This lower shell of a toy's hand-held infrared sender is needed 200,000 times a year and must survive thumbs and drops. From the centre of its underside (y back, z up), it meets the upper shell at z 11.8 on a 63.5 mm circle, takes that shell's three 3.6 mm screw bosses, which end at z 10 at (0, 22.3) and (±15, -17), and carries a board at z 13.5 with 2 mm holes at (-10.5, -5.5) and (10.5, 5.5) and thumb switches at (±18.3, 0). Two AAA cells lie along x at y ±5.35, z 6.7, between contact plates backed at x ±24.35, where a reversed cell must not connect; a 1.2 mm door hooks in at -y and closes with an M2 screw at (0, 13.9), whose freed thread needs 2.5 mm of room between the door and its 3 x 3 mm insert, and a 5 mm emitter looks out toward -y at z 11.

A bowl with many seats in fixed places is a job for one moulding, in ABS with 1.4 mm walls. It widens from a foot of about 53 mm to the 63.5 mm rim, so it leaves the mould freely and fingers get under it.

The cell bay is moulded from below with 2 degrees of draft on its long sides. Its end walls stand 0.4 mm proud of the contact bumps: the pip of a plus pole reaches a bump, the flat end of a reversed cell does not. Two low ribs keep each cell on its own side of the bay; the cells' insulated sleeves can still touch, which does no harm.

Two posts with 1.8 mm pins locate the board, and a 3 mm pad stands under each switch, so a thumb presses on the bay's roof and does not bend the board. The insert sits behind a 3.6 mm counterbore, 2.5 mm deep, where the freed thread parks. The insert is set hot in a 2.7 mm hole, so its knurls sink 0.15 mm into the plastic all round; in a 3 mm hole, as wide as the insert, they would have nothing to grip and the door's screw could pull it out. If the insert's maker gives another size, the mould's pin is made to that. Three tubes rise 0.8 mm round the upper shell's bosses and line up the halves. A cradle behind the emitter takes knocks off its leads.

CAD program (CadQuery, mm):

```python
"""Controller bottom."""

from math import acos, radians, sin, tan
import cadquery as cq

WALL = 1.2
RIB = 1.0
DRAFT = 1
SHUT_OFF = 3  # where the mould's halves close on each other
FINE_DRAFT = 0.5  # ribs, bosses and bores
GAP = 0.15  # round doors and buttons
SCREW_HEAD_H = 1.4
SCREW_CLEAR = 1.9
BOSS, WELL, WELL_TUBE = 3.6, 3.8, 5.8
SPIGOT = 0.8  # each boss enters the tube that faces it
DOOR_CUP, DOOR_SEAT = 5.6, 1.2
INSERT_D, INSERT_L, INSERT_BOSS = 3, 3, 5.6  # INSERT M2x3
INSERT_GRIP = 0.3  # its hole is this much narrower, for the knurls to sink into when it is set hot
PARK_D, PARK_L = 3.6, 2.5
AAA_L = 44.3
CONTACT_T = 0.3
CONTACT_W = 7
BUMP_AT = 4.2
BUMP_H = 1.2
SPRING_FITTED = 2.6
CONTACT_SLOT, CONTACT_THROAT, TAG_SLOT = 0.5, 5.4, (1.0, 2.2)
BAY_DRAFT = 2
SIGN_L = 3
SIGN_W = 0.7
SIGN_DEEP = 0.2
TAB_L = 1.3
CONTROLLER_D = 63.5
SHELL_WALL = 1.4
SEAM_Z = 11.8
BOWL_Z, FOOT_R, FOOT_ROUND = 10, 26.4, 2
BUTTON_X = 18.3
EMITTER_D = 5
EMITTER_FLANGE = 5.8
EMITTER_Y = -25
EMITTER_Z = 11
AAA_Y, AAA_Z, AAA_BAY_R = 5.35, 6.7, 5.35
AAA_BAY_Z = AAA_Z + AAA_BAY_R + RIB  # the bay's back
AAA_FOOT_Z = AAA_Z + BUMP_AT
AAA_RECESS, AAA_SIGN = 0.4, (18.5, 4.6)  # only the pip of a plus pole reaches a bump
LID_SCREWS = (0, 22.3), (-15, -17), (15, -17)
LID_JOINT_Z = 10
HATCH_SCREW, HATCH_TAB_W = (0, 13.9), 12
SENDER_Z, SENDER_T = 13.5, 1  # the controller's board
SENDER_PINS, SENDER_PIN_D = ((-10.5, -5.5), (10.5, 5.5)), 1.8
FRONT, SIDE = "XZ", "YZ"  # FRONT looks toward -y, SIDE toward +x
FAR = 25


def outline(*corners):
    """A wire through corners (u, v), or (u, v, radius) where they are rounded."""
    spots, turns = [cq.Vector(c[0], c[1]) for c in corners], []
    for k, corner in enumerate(corners):
        at, back, on = spots[k], spots[k - 1], spots[(k + 1) % len(spots)]
        back, on = (back - at).normalized(), (on - at).normalized()
        if len(corner) > 2:
            half = acos(back.dot(on)) / 2
            reach, crown = corner[2] / tan(half), corner[2] / sin(half) - corner[2]
            turns.append((at + back * reach, at + (back + on).normalized() * crown, at + on * reach))
        else:
            turns.append((at,))
    edges = []
    for turn, after in zip(turns, turns[1:] + turns[:1]):
        if len(turn) > 1:
            edges.append(cq.Edge.makeThreePointArc(*turn))
        edges.append(cq.Edge.makeLine(turn[-1], after[0]))
    return cq.Wire.assembleEdges(edges)


def span(u0, u1, v0, v1):
    return outline((u0, v0), (u1, v0), (u1, v1), (u0, v1))


def drawn(shape, start, end, draft=0, plane="XY"):
    """A wire drawn from start to end along the plane's normal, narrowing by the draft."""
    prism = cq.Workplane("XY").newObject([shape]).toPending().extrude(abs(end - start), taper=draft)
    if end < start:
        prism = prism.mirror("XY")
    prism = prism.translate((0, 0, start))
    return cq.Workplane(obj=prism.val().moved(cq.Location(cq.Plane.named(plane))))


def flared(shape, start, end, draft=FINE_DRAFT):
    """The same, widening from its true size at start."""
    grown = shape.offset2D(abs(end - start) * tan(radians(draft)), "intersection")[0]
    return drawn(grown, end, start, draft)


def turned(*corners, at=(0, 0)):
    """A profile of (radius, height) revolved about the vertical through at."""
    profile = outline(*corners).moved(cq.Location(cq.Plane.named("XZ")))
    solid = cq.Workplane("XZ").newObject([profile]).toPending().revolve(360, (0, 0, 0), (0, 1, 0))
    return solid.translate((at[0], at[1], 0))


def rod(d, at, start, end, draft=FINE_DRAFT):
    """A boss or core pin of diameter d at start, which widens toward end."""
    return turned((0, start), (d / 2, start), (d / 2 + abs(end - start) * tan(radians(draft)), end), (0, end), at=at)


def screw_well(at, joint, mouth):
    """What is cut from the facing piece: the boss's socket, the screw's hole and the well for its head."""
    lean = tan(radians(FINE_DRAFT))
    socket, seat = joint + SPIGOT + 0.1, joint - WALL
    return turned((0, socket), (BOSS / 2 + 0.1 + SPIGOT * lean, socket), (BOSS / 2 + 0.08, joint), (SCREW_CLEAR / 2, joint), (SCREW_CLEAR / 2, seat), (WELL / 2, seat),
                  (WELL / 2 + (seat - mouth) * lean, mouth), (0, mouth), at=at)


def insert_hole(at, mouth):
    """The counterbore in which a door screw's thread parks, and the insert's seat under it."""
    park, seat, floor = PARK_D / 2, (INSERT_D - INSERT_GRIP) / 2, mouth + PARK_L + INSERT_L + 0.5
    return turned((0, mouth - 0.1), (park + 0.03, mouth - 0.1), (park, mouth + PARK_L), (seat, mouth + PARK_L), (seat, floor), (0, floor), at=at)


def insert_boss(at, mouth):
    return rod(INSERT_BOSS, at, mouth + PARK_L + INSERT_L + 0.5 + RIB, mouth)


def polarity(plus, minus, start, end):
    """The signs for the two poles of a cell."""
    base = cq.Workplane("XY", origin=(0, 0, start))
    bars = base.pushPoints([plus, minus]).rect(SIGN_L, SIGN_W).extrude(end - start)
    upright = cq.Workplane("XY", origin=(0, 0, start)).pushPoints([plus]).rect(SIGN_W, SIGN_L).extrude(end - start)
    return bars.union(upright)


def contact_pocket(x, face, foot, mouth, floor, tag=True, width=CONTACT_W):
    """The T-slot for a contact whose back is at x, in an end wall at face. It runs along z from the contact's foot to the bay's mouth; the tag's slot goes on through the floor."""
    back = x + 0.02
    throat = (width - CONTACT_W + CONTACT_THROAT) / 2
    pocket = flared(span(back - CONTACT_SLOT, back, -width / 2 + 0.02, width / 2 - 0.02), foot, mouth)
    pocket = pocket.union(flared(span(face - 1, back - CONTACT_SLOT / 2, -throat, throat), foot, mouth))
    if tag:
        pocket = pocket.union(drawn(span(back - TAG_SLOT[0], back, -TAG_SLOT[1] / 2, TAG_SLOT[1] / 2), foot, floor))
    return pocket


def door_cup_room(at):
    x, y = at
    r = (DOOR_CUP + 2 * GAP + 0.1) / 2
    return (
        cq.Workplane("XY")
        .moveTo(x - r, y - 3)
        .threePointArc((x, y - 3 - r), (x + r, y - 3))
        .lineTo(x + r, y)
        .threePointArc((x, y + r), (x - r, y))
        .close()
        .val()
    )


RIM_R = CONTROLLER_D / 2
BUTTONS = [(side * BUTTON_X, 0) for side in (-1, 1)]
CONTACT_X = (AAA_L + BUMP_H + SPRING_FITTED) / 2 + CONTACT_T  # the back of the controller's contacts
AAA_END = CONTACT_X - CONTACT_T - BUMP_H - AAA_RECESS
AAA_SIDE = AAA_Y + AAA_BAY_R


def bowl_skin(grow=0):
    return turned((0, -grow), (FOOT_R + grow * 0.7, -grow, FOOT_ROUND + grow), (RIM_R + grow - 0.15, BOWL_Z, 4 + grow), (RIM_R + grow, SEAM_Z), (0, SEAM_Z))


def emitter_notch():
    r = EMITTER_D / 2 + 0.05
    notch = outline((-r, EMITTER_Z - r, r - 0.1), (r, EMITTER_Z - r, r - 0.1), (r + 0.1, SEAM_Z), (-r - 0.1, SEAM_Z))
    return drawn(notch, 1.05 - EMITTER_Y, 2 * FAR, plane=FRONT)


def aaa_room(grow=0, half=AAA_END):
    """The bay for two AAA cells side by side, or the block round it."""
    wide, back, lean = AAA_SIDE + grow, AAA_Z + AAA_BAY_R - 0.1 + grow, 13 * tan(radians(BAY_DRAFT))
    trough = outline((-wide - lean + 0.1, -1), (0.1 - wide, back, 4 + grow), (wide - 0.1, back, 4 + grow), (wide + lean - 0.1, -1))
    return drawn(trough, -2 * FAR, 2 * FAR, plane=SIDE).intersect(flared(span(-half, half, -FAR, FAR), back + 1, -2))


def hatch_outline(grow=0):
    x, y = HATCH_SCREW
    side, r = AAA_SIDE + 0.2 + grow, DOOR_CUP / 2 + grow
    return (
        cq.Workplane("XY")
        .moveTo(-RIM_R, -side)
        .lineTo(RIM_R, -side)
        .lineTo(RIM_R, side)
        .lineTo(x + r, side)
        .lineTo(x + r, y)
        .threePointArc((x, y + r), (x - r, y))
        .lineTo(x - r, side)
        .lineTo(-RIM_R, side)
        .close()
        .val()
    )


def hatch_slot():
    """The core's way through the bay's wall, which leaves a lip for the door's tab."""
    half = HATCH_TAB_W / 2 + 0.4
    return flared(span(-half, half, -AAA_SIDE - TAB_L - 0.9, 0.2 - AAA_SIDE), SHELL_WALL, AAA_BAY_Z + 1, SHUT_OFF)


HATCH_BOSS_Z = SCREW_HEAD_H + 0.2 + DOOR_SEAT


def aaa_pockets():
    """T-slots for the two single contacts at +x and the bridge at -x."""
    single = contact_pocket(CONTACT_X, AAA_END, AAA_FOOT_Z, -1, AAA_BAY_Z + 1)
    bridge = contact_pocket(CONTACT_X, AAA_END, AAA_FOOT_Z, -1, 0, False, CONTACT_W + 2 * AAA_Y)
    return [single.translate((0, -AAA_Y, 0)), single.translate((0, AAA_Y, 0)), bridge.rotate((0, 0, 0), (0, 0, 1), 180)]


inside = aaa_room(RIB + 0.1, CONTACT_X + RIB + 0.15)
inside = inside.union(drawn(hatch_outline(RIB + GAP), 0, 2 * WALL, DRAFT))  # the door's frame
inside = inside.union(rod(DOOR_CUP + 2 * RIB + 0.3, HATCH_SCREW, HATCH_BOSS_Z + RIB, 0))
inside = inside.union(insert_boss(HATCH_SCREW, HATCH_BOSS_Z))
for at in LID_SCREWS:
    inside = inside.union(rod(WELL_TUBE, at, LID_JOINT_Z + SPIGOT, 0))
cheek, back = EMITTER_FLANGE / 2 + 0.3, EMITTER_Y + GAP  # a cradle behind the emitter's flange takes a knock off its leads
inside = inside.union(flared(span(-cheek - RIB, cheek + RIB, back, back + WALL), EMITTER_Z - 0.6, 0))
cradle_side = flared(span(cheek, cheek + RIB, -RIM_R, back + WALL), EMITTER_Z - 0.6, 0)
inside = inside.union(cradle_side).union(cradle_side.mirror("YZ"))
inside = inside.cut(rod(3 * RIM_R, (0, 0), -3, SEAM_Z, 0).cut(bowl_skin(-SHELL_WALL / 2)))

bottom = bowl_skin().cut(bowl_skin(-SHELL_WALL)).union(inside)
for at in SENDER_PINS:  # the board's seats and pins, and a pad under each switch
    pin, top = SENDER_PIN_D / 2, SENDER_Z + SENDER_T + 1.5
    bottom = bottom.union(
        turned((0, AAA_BAY_Z - 0.5), (pin + 1, AAA_BAY_Z - 0.5), (pin + 0.95, SENDER_Z), (pin, SENDER_Z), (pin, top - 0.3), (pin - 0.3, top), (0, top), at=at)
    )
for at in BUTTONS:
    bottom = bottom.union(rod(3, at, SENDER_Z, AAA_BAY_Z - 0.5, DRAFT))
bottom = bottom.cut(flared(hatch_outline(GAP), WALL, -1))
bottom = bottom.cut(aaa_room())
divider = outline((-2.2, AAA_BAY_Z - 0.6), (-0.5, AAA_Z + 2.7), (0.5, AAA_Z + 2.7), (2.2, AAA_BAY_Z - 0.6))
for x in (-AAA_L / 3, AAA_L / 3):  # these keep each cell on its own side
    bottom = bottom.union(drawn(divider, x - RIB / 2, x + RIB / 2, plane=SIDE))
bottom = bottom.cut(flared(door_cup_room(HATCH_SCREW), HATCH_BOSS_Z, -1))
bottom = bottom.cut(insert_hole(HATCH_SCREW, HATCH_BOSS_Z))
for side in (-1, 1):
    x, y = [side * size for size in AAA_SIGN]
    bottom = bottom.cut(polarity((x, y), (-x, y), AAA_Z, AAA_Z + AAA_BAY_R - 0.1 + SIGN_DEEP))
bottom = bottom.cut(hatch_slot())
for pocket in aaa_pockets():
    bottom = bottom.cut(pocket)
for at in LID_SCREWS:
    bottom = bottom.cut(screw_well(at, LID_JOINT_Z, -1))
bottom = bottom.cut(emitter_notch())

result = bottom
```
